This part joins a robot's welded upper arm to the flat steel face of its lift carriage.

Datum: midway between the two lowest threads in the carriage's face. The face has M12 threads 105 mm to either side, at heights 0, 40, 100 and 168 mm. Two 10 mm dowels, 135 mm to either side at height 0, fix the arm's direction. The arm is a box of 6 mm steel plate, 150 mm wide, from 2 mm below the datum to 176 mm above it.

A grease nipple and a gauge hole must stay free from 30 mm below the datum downwards. A bellows frame begins 190 mm above it; the part may reach it but not pass it.

With the arm stretched out, the moment here is 2.9 kN m downwards. With its elbow bent, about 1.35 kN m of twist acts as well. 150 a year.

A flat plate welded across the arm's end spreads the box's load to threads that lie outside it. It is 300 x 212 x 20 mm, laser-cut from S355, and covers the dowels at 135 mm with 15 mm beyond their centres.

Eight 13.5 mm holes match the carriage. Turning about the lowest edge, the moment pulls on each top screw with 2.9 kN m x 190 / 110,600 mm² = 5 kN, little for an M12. That pull bends the plate over the 30 mm between the arm's wall and the screw line; at 20 mm thick the stress there stays near 40 MPa.

Welding pulls the plate out of flat, so it is cut from 22 mm plate and its seat is faced afterwards, down to 20 mm. The two dowel holes are reamed last, together with the carriage, because holes made before welding would no longer line up. The plate ends 22 mm below the lowest screws, clear of nipple and gauge hole.

The part in FreeCAD (millimetres):

```python
"""Arm root. The origin is the middle of the seat's lower edge, 22 mm below the datum; x runs across, y up and z away from the carriage.
The heights in the constants count from the floor, where the datum lies at 1712."""

import FreeCAD as App
import Part
from FreeCAD import Vector


def grid(xs, ys):
    return [(x, y) for x in xs for y in ys]


def both(value):
    return -value, value


CLEAR = {3: 3.4, 4: 4.5, 5: 5.5, 6: 6.6, 8: 9, 10: 11, 12: 13.5, 16: 17.5, 20: 22}
EDGE_BREAK = 0.25  # on the cut edges that a hand meets, where the piece is too large for the tumbler
RAIL_Y = 105
CARRIAGE_Z = 1687
CARRIAGE_H = 430
CARRIAGE_HIGH = CARRIAGE_Z + CARRIAGE_H / 2
ROOT_T, ROOT_W, ROOT_LOW = 20, 300, 1690
ROOT_SCREWS, ROOT_DOWELS = grid(both(RAIL_Y), (1712, 1752, 1812, 1880)), grid(both(135), (1712,))
CONDUIT_THREAD = 36


def circles(d, points=((0, 0),)):
    return [Part.makeCylinder(d / 2, ROOT_T, Vector(x, y, 0)) for x, y in points]


def break_edges(piece, size, covered=CONDUIT_THREAD):
    """Chamfers the sharp outside edges; holes up to the diameter covered lie under screws, glands and fittings. A size of 0 leaves the piece as cut."""
    if not size:
        return piece
    hidden = lambda edge: edge.isClosed() and edge.Curve.Radius <= covered / 2
    sharp = lambda edge: abs(edge.CenterOfMass.z - ROOT_T / 2) > ROOT_T / 4
    return piece.makeChamfer(size, [edge for edge in piece.Edges if sharp(edge) and not hidden(edge)])


edge = EDGE_BREAK

plate = Part.makeBox(ROOT_W, CARRIAGE_HIGH - ROOT_LOW, ROOT_T, Vector(-ROOT_W / 2, 0, 0))
plate = plate.makeFillet(5, [e for e in plate.Edges if e.BoundBox.ZLength > ROOT_T / 2])
holes = circles(CLEAR[12], [(y, z - ROOT_LOW) for y, z in ROOT_SCREWS])
holes += circles(10, [(y, z - ROOT_LOW) for y, z in ROOT_DOWELS])
plate = plate.cut(holes)
plate = break_edges(plate, edge)

result = plate
Part.show(result)
```
